This insulating base holds a three-pole 600 V breaker's contacts between two steel posts. Positions count from the middle, the floor and the posts' front faces, which have M6 nuts at ±153.5 mm, heights 240, 278 and 398. The poles, at 0 and ±88.9 mm, sit 14 mm forward, each with M6 screws at heights 238 (±12.5 mm) and 334 (±10 mm) and a 32 × 12.7 mm stud passing through at 352. Arc chutes stand at 392, hooked by 6 mm tongues ±29 mm from each pole, at 376 to 385, and tied by M6 rods at ±44.45, height 419.5. On each pole's middle, one M6 screw holds the sensor base, a single piece for all three poles, 31 mm behind, at 266, and one a stud bracket 17 mm behind, at 314. Closed, each pole pushes rearward with 66 Nm / 66 mm = 1 kN. It faces 2,200 V, heat and arcs within 330 mm of width; 2,000 a year.

One moulding for all three poles fixes their pitch and needs no bolted barriers. BMC, a glass-filled polyester, insulates, stands heat and flows into ribs and bosses; at 2,000 a year it is compression-moulded.

The flanges lie on the front of the posts, so the contacts press the base onto them. The 3 kN bends it between the posts with 1.5 kN × 142 mm − 1 kN × 89 mm = 124 Nm. A plain wall 12 mm thick and 164 mm high would already see 32 MPa, before its openings. A cored boss, 47 mm deep, therefore stiffens it behind, round the studs.

Barriers stand 56 mm forward between the poles and lengthen the surface path over them by 112 mm. The shortest path between poles gains nothing from them: it runs flat across the wall's back, between the 18 mm washers of the lower screws, and is 88.9 − 25 − 18 = 46 mm long. At 2,200 V that is 48 V/mm, a small part of what air stands, and against tracking at the working 600 V some 10 mm would do.  Above, a ribbed apron backs the chutes, and six pockets take their tongues against the arc's lift.

The mould parts at the flanges' seats. Eight holes for M6 brass inserts are drilled afterwards, because cored ones would be conical.

The model, in FreeCAD:

```python
"""Upper moulding. x counts from the middle and z from the floor; y runs rearward, and the posts' front faces lie at y = 340."""

import math
import FreeCAD as App
import Part
from FreeCAD import Vector

DRAFT = 1
INSERT = {4: (6, 8), 6: (9, 12)}  # brass inserts by thread: outside, length
FRAME_IN = 165
POST_Y = 340
POST_IN = 142
POST_X = (POST_IN + FRAME_IN) / 2
POLE_PITCH = 88.9
POLES = (-POLE_PITCH, 0, POLE_PITCH)
BARRIERS = (-POLE_PITCH / 2, POLE_PITCH / 2)
UPPER_Z = 352
STUD_W = 32
STUD_T = 12.7
SEAT_Y, WALL_BACK, CHUTE_SEAT, APRON_BACK = 326, 338, POST_Y, 349  # upper moulding: the wall behind the contacts, the apron behind the chutes
UPPER_HALF, FLANGE_IN, UPPER_FOOT, APRON_FOOT, LEDGE_Z, UPPER_TOP = 134, 128, 228, 372, 392, 466
UPPER_BOLT_Z, APRON_BOSS, APRON_BAND = (240, 278, 398), (0, 408), 452
LOWER_Y = 371
RIM_Y = 385
LOWER_SCREW_Z = 266
BLOCK_SCREWS = [(x, z) for half, z in ((12.5, 238), (10, 334)) for x in (-half, half)]  # hinge block, contact block
STUD_EDGE = 2.5
STAY_Y = 357
STAY_SCREW_Z = 314
STAY_BOSS = 18
RETAINER_Z = 419.5
TIE_BOSS_Y = 311
TONGUE_Z = (376, 385)
TONGUE_POCKETS = [(23.5, 40), (49, 65.5), (112.5, 123.5)]


def side(x):
    """Profile in (y, z); it extrudes toward +x."""
    return App.Placement(Vector(x, 0, 0), App.Rotation(Vector(1, 1, 1), 120))


def front(y):
    """Profile in (x, z); it extrudes toward -y."""
    return App.Placement(Vector(0, y, 0), App.Rotation(Vector(1, 0, 0), 90))


def rear(y):
    """Profile in (-x, z); it extrudes toward +y."""
    return App.Placement(Vector(0, y, 0), App.Rotation(Vector(0, 1, 1), 180))


def level(z):
    return App.Placement(Vector(0, 0, z), App.Rotation())


def box(u0, u1, v0, v1, radius=0):
    return [(u0, v0, radius), (u1, v0, radius), (u1, v1, radius), (u0, v1, radius)]


def centred(u, v, width, height, radius=0):
    return box(u - width / 2, u + width / 2, v - height / 2, v + height / 2, radius)


def flipped(corners):
    return [(-c[0], *c[1:]) for c in reversed(corners)]


def both(half):
    return half + flipped(half)


def outline(corners, inset=0, height=0):
    """Wire round corners (u, v) or (u, v, radius); an inset needs them counterclockwise."""
    spots, rounds = [Vector(c[0], c[1], height) for c in corners], []
    for k, (corner, spot) in enumerate(zip(corners, spots)):
        radius = corner[2] if len(corner) > 2 else 0
        back = (spots[k - 1] - spot).normalize()
        on = (spots[(k + 1) % len(spots)] - spot).normalize()
        middle = (back + on).normalize()
        half = back.getAngle(on) / 2
        turn = 1 if on.cross(back).z > 0 else -1  # -1 at an inner corner
        spot = spot + middle * (turn * inset / math.sin(half))
        if radius:
            radius -= turn * inset
            reach = radius / math.tan(half)
            rounds.append([spot + back * reach, spot + middle * (radius / math.sin(half) - radius), spot + on * reach])
        else:
            rounds.append([spot])
    edges = []
    for k, arc in enumerate(rounds):
        if (arc[0] - rounds[k - 1][-1]).Length > 1e-6:
            edges.append(Part.LineSegment(rounds[k - 1][-1], arc[0]).toShape())
        if len(arc) == 3:
            edges.append(Part.Arc(*arc).toShape())
    return Part.Wire(edges)


def prisms(plane, polygons, depth, taper=0):
    solids = []
    for corners in polygons:
        if taper:
            inset = depth * math.tan(math.radians(taper))
            solid = Part.makeLoft([outline(corners), outline(corners, inset, depth)], True, True)
        else:
            solid = Part.Face(outline(corners)).extrude(Vector(0, 0, depth))
        solids.append(solid.transformed(plane.toMatrix()))
    return solids


def discs(plane, places, diameter, depth, taper=0):
    solids = []
    for u, v in places:
        if taper:
            end = diameter / 2 - depth * math.tan(math.radians(taper))
            solid = Part.makeCone(diameter / 2, end, depth, Vector(u, v, 0))
        else:
            solid = Part.makeCylinder(diameter / 2, depth, Vector(u, v, 0))
        solids.append(solid.transformed(plane.toMatrix()))
    return solids


def loft(sections):
    """Solid between two outlines (y, corners), drawn as for rear."""
    wires = [outline(corners, 0, y) for y, corners in sections]
    return Part.makeLoft(wires, True, True).transformed(rear(0).toMatrix())


def at_poles(places):
    return [(pole + x, z) for pole in POLES for x, z in places]


drilled = True

ear, field, gusset, wall = UPPER_BOLT_Z[-1], CHUTE_SEAT + 5, APRON_BACK + 8, WALL_BACK - SEAT_Y
outer_field = box(BARRIERS[1] + 2, UPPER_HALF - 4.5, UPPER_Z, APRON_BAND, 4)
flange = [(FLANGE_IN, UPPER_FOOT), (162, UPPER_FOOT, 3), (162, 312, 3), (149, 314, 1), (149, 348, 1), (160, 350, 3), (160, ear - 16, 2), (146, ear - 6), (146, 429, 3), (FLANGE_IN, 429)]
walls = [(-UPPER_HALF, 5 - UPPER_HALF), (UPPER_HALF - 5, UPPER_HALF), *[(x - 3, x + 3) for x in BARRIERS]]
cored = [*[centred(x, 381.5, 38, 6, 2.5) for x in POLES[1:]], box(118.5, 123.5, 295, 371, 2)]
pockets = [box(*span, *TONGUE_Z, 1.5) for span in TONGUE_POCKETS]
ridge = [(field - 1, [(103, 387), (121, 402, 2), (127.5, 391), (127.5, 378)]), (RIM_Y - 1, [(110, 377), (116, 379.5, 2), (120, 374), (120, 370)])]

# Apron behind the chutes, with three sunk fields between gussets; the wall; the flanges that lie on the posts
base = prisms(rear(CHUTE_SEAT), [box(-UPPER_HALF, UPPER_HALF, APRON_FOOT, UPPER_TOP)], gusset - CHUTE_SEAT, 2)[0]
base = base.cut(prisms(side(-UPPER_HALF), [[(gusset, APRON_FOOT - 2), (APRON_BACK, APRON_BAND, 20), (APRON_BACK, UPPER_TOP), (gusset, UPPER_TOP)]], 2 * UPPER_HALF))
rim = []  # back edges of the apron, up both sides and along the top
for edge in base.Edges:
    c = edge.CenterOfMass
    if c.y > APRON_BACK - 0.1 and c.z > LEDGE_Z and (abs(c.x) > 1 or c.z > UPPER_TOP - 1):
        rim.append(edge)
base = base.makeFillet(1.5, rim)
fields = prisms(front(gusset), [outer_field, flipped(outer_field), box(BARRIERS[0] + 2, BARRIERS[1] - 2, UPPER_Z, APRON_BAND, 4)], gusset - field, 2)
fields = [f.makeFillet(2.5, [e for e in f.Edges if e.CenterOfMass.y < field + 0.1]) for f in fields]
base = base.cut(fields)
base = base.fuse(discs(rear(field), [APRON_BOSS], 17, 1.2, 20)).removeSplitter()
base = base.cut(discs(front(field + 1.2), [APRON_BOSS], 9, 2, 20))
for y, z, places in ((APRON_BACK, 459, (BARRIERS[1], 127)), (field, 404, (33, 54, 103))):  # ejector pads
    base = base.cut(discs(front(y), [(hand * x, z) for hand in (-1, 1) for x in places], 8, 0.3, 20))
base = base.fuse(prisms(front(POST_Y), [box(-UPPER_HALF, UPPER_HALF, UPPER_FOOT, LEDGE_Z)], POST_Y - SEAT_Y, DRAFT)).removeSplitter()
base = base.fuse(prisms(front(POST_Y), [flange, flipped(flange)], wall, DRAFT)).removeSplitter()
base = base.fuse(discs(front(POST_Y), [(-POST_X, ear), (POST_X, ear)], 22, wall, DRAFT)).removeSplitter()
base = base.cut(prisms(front(POST_Y), [box(-FLANGE_IN, FLANGE_IN, 0, APRON_FOOT)], POST_Y - WALL_BACK))

# Front: walls between the chutes, phase barriers, bosses for the tie rods
base = base.fuse(prisms(front(CHUTE_SEAT), [box(*span, 374, UPPER_TOP) for span in walls], 18, DRAFT)).removeSplitter()
base = base.fuse(prisms(front(SEAT_Y), [box(x - 2.5, x + 2.5, UPPER_FOOT + 3, LEDGE_Z - 1, 1.2) for x in BARRIERS], 56, DRAFT)).removeSplitter()
base = base.fuse(discs(front(CHUTE_SEAT), [(x, RETAINER_Z) for x in BARRIERS], 17, CHUTE_SEAT - TIE_BOSS_Y, DRAFT)).removeSplitter()

# Rear: the cored boss round the studs, ribs, bosses for the sensor base and the stud brackets
base = base.fuse(loft([(WALL_BACK, both([(129, 290, 3), (129, 380, 3), (120, 391, 3)])), (RIM_Y, both([(121, 293, 3), (121, 372, 3), (115, 379, 3)]))])).removeSplitter()
for hand in (list, flipped):
    base = base.fuse(loft([(y, hand(corners)) for y, corners in ridge])).removeSplitter()
base = base.cut(prisms(front(RIM_Y), [box(x - 25, x + 25, 299, 373, 5) for x in POLES], RIM_Y - WALL_BACK, DRAFT))
base = base.cut(prisms(front(RIM_Y), [box(x - 14, x + 14, *z, 4) for x in BARRIERS for z in ((299, 333), (339, 373))], RIM_Y - SEAT_Y - 5, DRAFT))
base = base.makeFillet(1, [e for e in base.Edges if e.CenterOfMass.y > RIM_Y - 0.01])
base = base.fuse(prisms(level(295), [[(x - 9, SEAT_Y + 1), (x + 9, SEAT_Y + 1), (x, SEAT_Y + 16, 6)] for x in BARRIERS], 81)).removeSplitter()  # round backs of the barriers
base = base.fuse(prisms(rear(WALL_BACK), [centred(x, 274, 4, 40, 1) for x, _ in at_poles([(-25, 0), (25, 0)])], 28, DRAFT)).removeSplitter()
base = base.fuse(discs(rear(WALL_BACK), at_poles([(0, LOWER_SCREW_Z)]), 18, LOWER_Y - WALL_BACK, DRAFT)).removeSplitter()
base = base.fuse(prisms(rear(WALL_BACK), [box(x - STAY_BOSS / 2, x + STAY_BOSS / 2, 294, STAY_SCREW_Z + STAY_BOSS / 2, 3) for x in POLES], STAY_Y - WALL_BACK, DRAFT)).removeSplitter()
base = base.cut(prisms(rear(SEAT_Y), [centred(x, UPPER_Z, STUD_W + 1, STUD_T + 1, STUD_EDGE) for x in POLES], wall, DRAFT))
base = base.cut(prisms(rear(SEAT_Y), [*cored, *map(flipped, cored[1:])], 24, 2))
base = base.cut(prisms(rear(SEAT_Y), [*pockets, *map(flipped, pockets)], 22, DRAFT))
base = base.cut(discs(front(WALL_BACK), at_poles(BLOCK_SCREWS), 7, wall, DRAFT))
base = base.cut(discs(front(POST_Y), [(x, z) for x in (-POST_X, POST_X) for z in UPPER_BOLT_Z], 7, wall, DRAFT))
for plane, bosses, depth in ((front(LOWER_Y), at_poles([(0, LOWER_SCREW_Z)]), 28), (front(STAY_Y), at_poles([(0, STAY_SCREW_Z)]), 16), (rear(TIE_BOSS_Y), [(x, RETAINER_Z) for x in BARRIERS], 28)):
    base = base.cut(discs(plane, bosses, 7.5, depth, DRAFT))
    if drilled:
        base = base.cut(discs(plane, bosses, *INSERT[6]))

result = base.removeSplitter()
Part.show(result)
```
